- In an etching bath it carries 25 upright wafers (200 mm, pitch 6.35), guides a sleeve that slides over them, and sends fresh acid into every gap.
- Datum: the batch's middle; x along its axis, z up.
- Two grooved PVDF bars hold the wafers: 180 long and 26 in diameter, but only 12 over the last 8 at each end; axes at y ±44.8, z -96.1.
- Sleeve, 180 long: its feet have their underside at z -88 and reach from y ±61 to ±70. It covers x -97 to 83 when shut, 98 to 278 when parked.
- Tank: walls at x -97 and 279, floor at z -145, into which the part may sink 2. Acid arrives by a stub 19.05 in diameter at x 0, y 0, its top at z -135.
- Little current may pass under the rims.
- It must lift out without tools.
- Load: 13 N of wafers, and the sleeve.
- 49% hydrofluoric acid, alcohol, 20 to 25 °C.
- 12 a year.

One block does all three jobs, so wafers, sleeve and jets keep their places to each other. It is milled from PVDF plate, which stands the acid and welds to the bars.

- **Cradle:** hollowed to 200.6 in diameter, it follows the rims at 0.3 between the bars and leaves the current 19 mm² there. But the round bars don't fill the square corners of their pockets: 4 × 36.9 = 148 mm² stay open under them, along the whole batch. Above their outer flanks, up to the rims and out to the sleeve's feet, about 2 × 42 = 84 mm² more are open. Together that is only 0.7% of a wafer's area, yet the voltage over all 25 wafers drives current through it. How much is not known; it must be measured on the first bed.
- **Guide:** the raised middle is 121.4 wide, 0.3 clear of each sleeve foot, and the feet slide on shoulders at z -88. The bed runs on to x 250, so 152 of the parked sleeve's 180 stay supported.
- **Jets:** 24 holes of 1.5, one for each gap. Together they have 42 mm²; the gallery of 16 has 201 mm², so all get nearly the same pressure.
- **Gallery's end:** it stays open, 0.2 from the tank's wall. About π × 16 × 0.2 = 10 mm² leaks there, which I accept to save a plug.
- **Removal:** a hole of 19.25 slips over the stub, so the bed itself needs no tools. But the sleeve, whose feet lie on it, must be unscrewed from its rod first.
- **Drains:** a hole of 6 empties each bar's pocket.
- **Pockets:** they are 26.1 x 180.2, because in pockets of the bars' own size, 26 x 180, the bars would have no play to go in.

The model, in build123d:

```python
"""Cell bed. Cradles the rims between the bars and guides the sleeve. It lifts out of its seat in the floor, to free the electrodes.
It plugs on to the feed stub, and jets cooled acid into each gap of the batch; the end wall stops its gallery."""

from build123d import *

PX = (1, 0, 0)
PY = (0, 1, 0)
UP = (0, 0, 1)
SIDES = (1, -1)
CUT = Mode.SUBTRACT
STANDING = (Align.CENTER, Align.CENTER, Align.MIN)


def span(middle, size):
    return middle - size / 2, middle + size / 2


def mid(ends):
    return (ends[0] + ends[1]) / 2


def grown(ends, by):
    return ends[0] - by, ends[1] + by


def row(middle, pitch, count):
    return [middle + pitch * (k - (count - 1) / 2) for k in range(count)]


SHEET = 10
ROUTER_R = 3  # inside corners of routed openings
WAFER_D = 200
WAFERS = 25
PITCH = 6.35
REST_D, REST_ROOT = 26, 12  # a wafer bar's diameter, and that of its grooves' root
REST_BARS = [polar((WAFER_D + REST_ROOT) / 2, -90 + s * 25) for s in SIDES]
REST_SPAN = 164
CHEEK_T = 8
CHEEK_Z = (-145, -83)
TANK_X = span(0, 396)
TANK_IN = grown(TANK_X, -SHEET)
STUB_D = 19.05
BATH_SHIFT, CELL_PLAY = 91, 0.2  # the bath's middle lies before the batch, to make room for the parked sleeve
CELL_BACK = TANK_IN[0] + BATH_SHIFT
SLEEVE_L = 180
SLEEVE_FOOT = -88
SLEEVE_SLOT = 122
SLEEVE_X = (CELL_BACK + CELL_PLAY, CELL_BACK + CELL_PLAY + SLEEVE_L)
BED_X, BED_W, BED_Z, CRADLE_D = (SLEEVE_X[0], 250), 142, (CHEEK_Z[0] - 2, -84.5), WAFER_D + 0.6
GALLERY_D = 16
GALLERY_Z = -120
JET_D = 1.5


def facing(origin, way, across=None):
    """A place whose z points along way, and whose x points along across."""
    return Location(Plane(origin=origin, x_dir=across, z_dir=way))


def block(x, y, z, mode=Mode.ADD):
    with Locations((min(x), min(y), min(z))):
        Box(abs(x[1] - x[0]), abs(y[1] - y[0]), abs(z[1] - z[0]), align=Align.MIN, mode=mode)


def section_plane(x, y, z, axis):
    """The plane across a box's axis at its low end, with the box's sizes in that plane and along the axis."""
    along, u, v = {"X": (x, y, z), "Y": (y, z, x), "Z": (z, x, y)}[axis]
    origin = [min(ends) if name == axis else mid(ends) for name, ends in zip("XYZ", (x, y, z))]
    way, across = {"X": (PX, PY), "Y": (PY, UP), "Z": (UP, PX)}[axis]
    return Plane(origin, across, way), abs(u[1] - u[0]), abs(v[1] - v[0]), abs(along[1] - along[0])


def rounded(x, y, z, axis, radius, mode=Mode.ADD):
    plane, u, v, length = section_plane(x, y, z, axis)
    with BuildSketch(plane) as outline:
        RectangleRounded(u, v, radius)
    extrude(outline.sketch, amount=length, mode=mode)


def pocket(x, y, z, axis, radius=ROUTER_R):
    rounded(x, y, z, axis, radius, CUT)


def rod(d, length, way=UP, *starts, mode=Mode.ADD):
    with Locations(*[facing(start, way) for start in starts or [(0, 0, 0)]]):
        Cylinder(d / 2, length, align=STANDING, mode=mode)


def bore(d, length, way=UP, *starts):
    rod(d, length, way, *starts, mode=CUT)


def cell_bed_block():
    with BuildPart() as bed:
        (y, z), x, wide = REST_BARS[0], span(0, REST_SPAN + 2 * CHEEK_T), REST_D
        rounded(BED_X, span(0, BED_W), BED_Z, "Z", 4)
        for s in SIDES:
            block(BED_X, (s * (SLEEVE_SLOT / 2 - 0.3), s * BED_W), (SLEEVE_FOOT, 0), CUT)
            pocket(grown(x, 0.1), span(s * y, wide + 0.1), (z - wide / 2, 0), "Z", 5.5)  # with play for the bar to go in
            bore(6, BED_W / 2 - y, (0, -s, 0), (x[1] - 9, s * BED_W / 2, z - wide / 2 + 3.5))  # drains the bar's pocket
        bore(STUB_D + CELL_PLAY, GALLERY_Z - BED_Z[0], UP, (0, 0, BED_Z[0]))
    return bed.part


with BuildPart() as bed:
    add(cell_bed_block())
    bore(CRADLE_D, BED_X[1] - BED_X[0], PX, (BED_X[0], 0, 0))
    bore(GALLERY_D, REST_SPAN / 2 - BED_X[0], PX, (BED_X[0], 0, GALLERY_Z))
    bore(JET_D, -GALLERY_Z, UP, *[(at, 0, GALLERY_Z) for at in row(0, PITCH, WAFERS - 1)])

result = bed.part
```
